Behind the window of a small screen robot, one piece holds the display against a foam gasket, pressing it 0.35 mm, and carries the main board, so that both can be tested together before fitting. Seen from behind, from the view's centre and the plane of the housing's two bosses: the display is 46×36×2.2 mm, centred at (1.3, 0), on 0.2 mm tape ahead of that plane, with a 6.5 mm tail leaving at +x; the bosses take 2×6 screws at (13, 23) and (−13, −23), with 1.8 mm pins at (−8, 23) and (13, −23). The board, 52×38×1.2, lies with its front 6.2 mm behind the plane, with screw holes at (−22, 15.5) and (22, −15.5) and 2 mm locating holes at (22, 15.5) and (−20.5, −15.5). Housing posts of 6.4 mm stand at (±21, 23) and (±26.5, −23). Make 50,000 a year.

Display on one side and board on the other make this a tray with standoffs, injection moulded in ABS and parted at the display's seat.

The tray is 46.3 × 36.3 mm inside, with a sloped lead-in. Its rim is 1.7 mm high, while display and tape stand 2.4 mm, so the glass meets the gasket and the rim stays clear. A notch lets the tail out.

The rim is 38.7 mm high overall, which passes under the upper posts by about 0.5 mm. Lugs 33 mm wide reach between the posts to the housing's screws. One locating hole is round and the other a slot in line with it, so small errors in pitch do not jam the pins.

The board stands on two screw bosses and two pinned posts. A 6 mm screw enters a boss by 4.8 mm and ends 1.4 mm short of the display's seat. The bosses have 0.5 mm fillets at the root. The plate is 1.5 mm thick, with a 26 × 18 mm opening in the middle.

The model, in CadQuery:

```python
"""Carrier. A tray for the display on -z, with lugs for the shell and standoffs for the main board on +z."""

import math
import cadquery as cq

DRAFT = 0.6
PILOT_D, CLEAR_D, BOSS_D = 1.6, 2.4, 4.2
PIN_D, PIN_HOLE = 1.8, 2
DISPLAY_W = 46
DISPLAY_H = 36
DISPLAY_SHIFT = 1.3
DISPLAY_PLAY = 0.15
FLEX_W = 6.5
CARRIER_T = 1.5
CARRIER_RIM = 1.2
CARRIER_RIM_H = 1.7
LUG_W, LUG_RISE, LUG_EDGE = 33, 23, 2.8
CARRIER_SCREWS = ((13, LUG_RISE), (-13, -LUG_RISE))
CARRIER_PINS = ((-8, LUG_RISE), (13, -LUG_RISE))
STANDOFF = 6.2
BOARD_T = 1.2
MAIN_SCREWS = ((-22, 15.5), (22, -15.5))
MAIN_PINS = ((22, 15.5), (-20.5, -15.5))


def drafted(d, length, draft=DRAFT):
    """A round post of diameter d at its tip, which thickens along -z to its foot at the origin; a negative draft narrows it."""
    return cq.Solid.makeCone(d / 2 + length * math.tan(math.radians(draft)), d / 2, length)


def pilot(depth):
    """A cored hole for a thread-forming screw, from its mouth along -z."""
    return drafted(PILOT_D + 0.1, depth, -DRAFT - 0.2)


def placed(shape, points, z):
    """Copies of a shape at the points, at height z."""
    return cq.Workplane("XY", origin=(0, 0, z)).pushPoints(points).eachpoint(shape, True)


def rounded(w, h, r):
    """A rectangle with round corners."""
    return cq.Sketch().rect(w, h).vertices().fillet(r)


pocket_w, pocket_h = DISPLAY_W + 2 * DISPLAY_PLAY, DISPLAY_H + 2 * DISPLAY_PLAY
slot_angle = math.degrees(math.atan2(-2 * LUG_RISE, CARRIER_PINS[1][0] - CARRIER_PINS[0][0]))

plate = (
    cq.Workplane("XY")
    .moveTo(DISPLAY_SHIFT / 2, 0)
    .rect(pocket_w + 2 * CARRIER_RIM + DISPLAY_SHIFT, pocket_h + 2 * CARRIER_RIM)
    .extrude(CARRIER_T)
    .union(cq.Workplane("XY").rect(LUG_W, 2 * (LUG_RISE + LUG_EDGE)).extrude(CARRIER_T))
    .cut(cq.Workplane("XY").rect(26, 18).extrude(CARRIER_T))
    .edges("|Z")
    .fillet(2)
    .cut(cq.Workplane("XY").pushPoints(CARRIER_SCREWS).circle(CLEAR_D / 2).extrude(CARRIER_T))
    .cut(cq.Workplane("XY").pushPoints(CARRIER_PINS[:1]).circle(PIN_HOLE / 2).extrude(CARRIER_T))
    .cut(cq.Workplane("XY").pushPoints(CARRIER_PINS[1:]).slot2D(PIN_HOLE + 0.6, PIN_HOLE, slot_angle).extrude(CARRIER_T))
)

rim_plane = cq.Workplane("XY", origin=(DISPLAY_SHIFT, 0, -CARRIER_RIM_H))
rim = (
    rim_plane.placeSketch(rounded(pocket_w + 2 * CARRIER_RIM, pocket_h + 2 * CARRIER_RIM, 2))
    .extrude(CARRIER_RIM_H, combine=False)
    .cut(rim_plane.placeSketch(rounded(pocket_w, pocket_h, 0.8)).extrude(CARRIER_RIM_H, combine=False))
    # the tail's notch
    .cut(rim_plane.pushPoints([(pocket_w / 2, 0)]).rect(4, FLEX_W + 2).extrude(CARRIER_RIM_H, combine=False))
    # the pocket's lead-in
    .cut(
        rim_plane.placeSketch(rounded(pocket_w + 0.6, pocket_h + 0.6, 1.1))
        .extrude(CARRIER_RIM_H / 2, combine=False, taper=30)
    )
)

carrier = (
    plate.union(rim)
    .union(placed(drafted(BOSS_D, STANDOFF - CARRIER_T), MAIN_SCREWS, CARRIER_T))
    .cut(placed(pilot(STANDOFF), MAIN_SCREWS, 0))
    .union(placed(drafted(PIN_D + 1, STANDOFF - CARRIER_T), MAIN_PINS, CARRIER_T))
)
carrier = (
    carrier.edges("%CIRCLE")
    .filter(lambda e: abs(e.Center().z - CARRIER_T) < 0.1 and e.IsClosed() and e.radius() > CLEAR_D / 2 + 0.1)
    .fillet(0.5)
)
carrier = carrier.union(placed(cq.Solid.makeCone(PIN_D / 2, PIN_D / 2 - 0.2, BOARD_T + 0.6), MAIN_PINS, STANDOFF))

result = carrier
```
